Four leads to the wrist motors run through the hollow drive that rolls a robot's forearm. Inside that drive a bore spins at up to about 3,100 rpm. We need something between the two that turns with the forearm.

Measure from the front face of the forearm flange's web, going backward along the axis. The aluminium web has a 26 mm hole, 12 mm long. Behind it the drive's bore is 27 mm and ends at 96.5 mm. Round its end stand four screw heads that spin with it; they reach to 99.5 mm and leave a free circle of 29.5 mm. A fixed cable grip begins at 104 mm. In front of the web, screw heads leave a free circle of 41 mm.

The leads form a bundle of 15 mm and twist 195 degrees each way. No load acts but their rubbing. Make it for 300 robots a year, one in each.

A plain sleeve fixed in the flange does this, provided that it covers the whole spinning bore and never touches it.

I turn it from 6061-T6 tube with a 22 mm bore and anodise it. It is 25 mm outside, so 1 mm stays free to the 27 mm bore, and the wall is 1.5 mm. Only the 2 mm cone behind the seat comes nearer, to about 0.5 mm, and there the bore belongs to the drive's output and turns with the tube. The 15 mm bundle has room to twist.

It reaches 99 mm behind the web's face: 2.5 mm past the end of the spinning bore and 5 mm short of the cable grip. The spinning screw heads stay 2.25 mm clear of it all round. They reach 0.5 mm farther back than the tube, but the leads, held by the grip just behind, can't get out to them.

The seat is 26.06 mm over 12 mm, a press fit of 0.06 mm in the flange, so it needs no screws. A collar of 29 mm, 3 mm thick, stops it against the web and lies well inside the screw heads. Both ends of the bore are chamfered 0.5 mm, where the leads enter and leave.

The part in build123d (millimetres):

```python
"""Forearm tube. z runs backward along the axis from the collar's front face; the web's front face lies at z = 3."""

import math
from functools import cache
from build123d import *

PRESS = 0.06
TUBE_4 = dict(bore=22, d=25, seat=26, collar=29, seat_length=12, length=102)


def outline(points, plane=Plane.XY):
    """A closed sketch through (u, v) or (u, v, corner radius)."""
    with BuildSketch() as sketch:
        area = sum(a[0] * b[1] - b[0] * a[1] for a, b in zip(points, [*points[1:], points[0]]))
        Polygon(*[p[:2] for p in (points if area > 0 else points[::-1])], align=None)
        for u, v, r in (p for p in points if len(p) > 2):
            fillet(sketch.vertices().sort_by_distance((u, v, 0))[0], r)
    return plane * sketch.sketch


def section(points):
    """Half a section (r, z) of a round piece."""
    return outline(points, Plane.XZ)


def spun(points, seat=Location()):
    with BuildPart() as part:
        revolve(section(points), Axis.Z)
    return seat * part.part


def broken(points):
    """The section with its chamfers drawn out."""
    out = []
    for before, p, after in zip(points[-1:] + points[:-1], points, points[1:] + points[:1]):
        toward = lambda q: tuple(round(a + (b - a) * p[2] / math.dist(p[:2], q[:2]), 4) for a, b in zip(p[:2], q[:2]))
        out += [toward(before), toward(after)] if len(p) > 2 else [p]
    return out


def tube_section(bore, d, seat, collar, seat_length, length):
    r, top = (seat + PRESS) / 2, 3 + seat_length
    return broken([(bore / 2, 0, 0.5), (collar / 2, 0, 0.3), (collar / 2, 3), (r, 3), (r, top), (d / 2, top + 2), (d / 2, length, 0.5), (bore / 2, length, 0.5)])


TUBE_4_SECTION = tube_section(**TUBE_4)


@cache
def make_forearm_tube():
    return spun(TUBE_4_SECTION)


result = make_forearm_tube()
```
